- Job: carry one corner of a gantry router's bed down to its foot, and close the outer end of the leg's box.
- Datum: the bed's centre plane and the floor.
- Above: the bed's side beam, a steel tube with 5 mm walls, from 760 to 880 mm out. Its underside is at 425 mm, and its outer corners have a radius of 8 mm.
- Below: the foot's sole plate, from 765 to 970 mm out, with its top at 15 mm.
- On both sides: the leg's steel side plates, 188 mm apart.
- The leg's top plate ends against the inner face. A shelf for a lifting eye ends against the outer face.
- Two M16 levelling screws stand in the sole, 925 mm out. A spanner must reach them from outside.
- Load: 1,740 kg of loaded machine on four feet; with the gantry at one corner, that foot takes about 6 kN.
- 600 are needed a year, for shops with fine dust.

A straight upright plate is the shortest way from beam to sole. It is laser-cut from 6 mm S235, welded between the side plates and painted with the bed.

Its place matters most. The outer face is 880 mm out, flush with the beam, so the plate's edge lies in line with the beam's 5 mm side wall. The two do not touch: the beam's rounded corner leaves a gap that opens from 0.3 mm at the plate's inner face to 8 mm at its outer face. This groove must be filled with weld from outside, along all 188 mm, to lead the wall's load straight into the plate. Further in, the load would have to bend the beam's thin underside first. This place also leaves the levelling screws outside the closed box, with 45 mm from their axis to the plate for a spanner.

The plate is 188 mm wide to fit between the side plates, and 410 mm high to reach from the sole at 15 mm to the beam at 425 mm.

If the whole corner's load went straight down the plate, the stress would be 6,000 N / (188 × 6 mm) = 5.3 MPa. But the levelling screws stand 48 mm outside the plate's middle, which adds 6,000 N × 48 mm = 288 N·m. Alone, the plate would yield under that, at about 255 MPa. The side plates take it: they are 6 mm thick and 205 mm wide at the foot, so it stresses them by 288,000 / (2 × 6 × 205² / 6) = 3.4 MPa. The side plates hold both long edges, so it cannot buckle as a free strip. It needs no holes.

The part in FreeCAD (millimetres):

```python
"""Leg outer web.

x = 0 is the middle of its thickness, 877 mm out from the bed's centre plane;
y = 0 is midway between the side plates; z = 0 is the sole's top, 15 mm above the floor.
"""

import FreeCAD as App
import Part
from FreeCAD import Vector

BED_TOP = 635
BED_TUBE = (120, 210, 5)
BED_UNDER = BED_TOP - BED_TUBE[1]
LEG_DEPTH = 200
LEG_PLATE = 6
LEG_ROOM = LEG_DEPTH - 2 * LEG_PLATE
SOLE = 15


def plate(size):
    """A flat plate about the z axis, standing on z = 0."""
    x, y, z = size
    return Part.makeBox(x, y, z, Vector(-x / 2, -y / 2, 0))


size = (LEG_PLATE, LEG_ROOM, BED_UNDER - SOLE)

result = plate(size)
Part.show(result)
```
